We need the bracket that carries the rear wheel and rear chain idler of a pipe-cutting carriage, one on each side, 300 a year. It sits flat on the outside of a 12 mm steel side plate, which has a row of eight M12 tapped holes 46 mm apart. The bracket must fit at six places along that row.

Take the middle hole in use as datum, x along the row to the rear, y away from the pipe. The wheel's axle or its bush, 32 mm in diameter, passes at (-37.5, -63). The idler's 25 mm axle passes at (46, -54). The pipe's surface runs 35 mm from the wheel's axis. The nearest turning piece is 12.5 mm outside the side plate.

At worst the wheel pushes with 6 kN and the idler pulls with 18 kN, roughly along the row. It works outdoors in coolant and rust.

Six places on eight holes means three bolts at a time, so I put three 12.2 mm holes in line at 46 pitch. The idler's 18 kN acts 54 mm below that line. Together with the wheel's load it puts about 16 kN of shear on the worst end bolt, some 190 MPa in an M12 thread, which a class 8.8 bolt carries.

The part is flat, so I cut it by laser from 12 mm S355. At 12 mm it just stays inside the 12.5 mm of room, but rolled plate may come more than 0.5 mm over its size, and would then rub on the turning piece. Where it is thicker than 12 mm, the outer face must be skimmed to 12 mm before painting, in the set-up that machines the holes. The idler's axle then presses on its hole with 18,000 / (25 x 12) = 60 MPa. Both axle seats and the bolt holes are machined in one set-up after cutting, because they set how parallel the axles stand.

The outline is a taut line round four discs. It leaves 11 mm of metal round the wheel's seat and 9.5 round the idler's. The 27 mm radius at the wheel keeps 8 mm clear of the pipe. Paint protects it.

The part in FreeCAD (millimetres):

```python
"""Bracket."""

import math
import FreeCAD as App
import Part
from FreeCAD import Vector


def polar(radius, angle, about=(0, 0)):
    return Vector(about[0] + radius * math.cos(math.radians(angle)), about[1] + radius * math.sin(math.radians(angle)), 0)


def bearing_of(a, b):
    return math.degrees(math.atan2(b[1] - a[1], b[0] - a[0]))


def wrap(circles):
    """A taut line round circles (x, y, r), anticlockwise; r < 0 for one outside the loop. Gives each circle's first angle and sweep."""
    normals = [bearing_of(a, b) - math.degrees(math.acos((a[2] - b[2]) / math.dist(a[:2], b[:2]))) for a, b in zip(circles, circles[1:] + circles[:1])]
    return [(normals[k - 1], (normals[k] - normals[k - 1]) % 360 - 360 * (c[2] < 0)) for k, c in enumerate(circles)]


def outline(circles):
    """The face inside that line."""
    arcs = [[polar(r, first + sweep * t, (x, y)) for t in (0, 0.5, 1)] for (x, y, r), (first, sweep) in zip(circles, wrap(circles))]
    edges = []
    for a, b in zip(arcs, arcs[1:] + arcs[:1]):
        edges += [Part.Arc(*a).toShape(), Part.LineSegment(a[2], b[0]).toShape()]
    return Part.Face(Part.Wire(edges))


CLEARANCE = {5: 5.5, 6: 6.6, 8: 8.4, 10: 11, 12: 12.2}
PLATE_T = 12
ROW_PITCH = 46
ROW_THREAD = 12
AXLE_D = 25
BUSH_D = 32
BRACKET_WHEEL, BRACKET_IDLER = (-37.5, -63), (46, -54)  # from the middle bolt
BRACKET_OUTLINE = [(*BRACKET_WHEEL, 27), (*BRACKET_IDLER, 22), (ROW_PITCH, 0, 18), (-ROW_PITCH, 0, 18)]

bracket = outline(BRACKET_OUTLINE).extrude(Vector(0, 0, PLATE_T))
holes = [((x, 0), CLEARANCE[ROW_THREAD]) for x in (-ROW_PITCH, 0, ROW_PITCH)]
holes += [(BRACKET_WHEEL, BUSH_D), (BRACKET_IDLER, AXLE_D)]
for at, d in holes:
    bracket = bracket.cut(Part.makeCylinder(d / 2, PLATE_T + 2, Vector(*at, -1)))

result = bracket
Part.show(result)
```
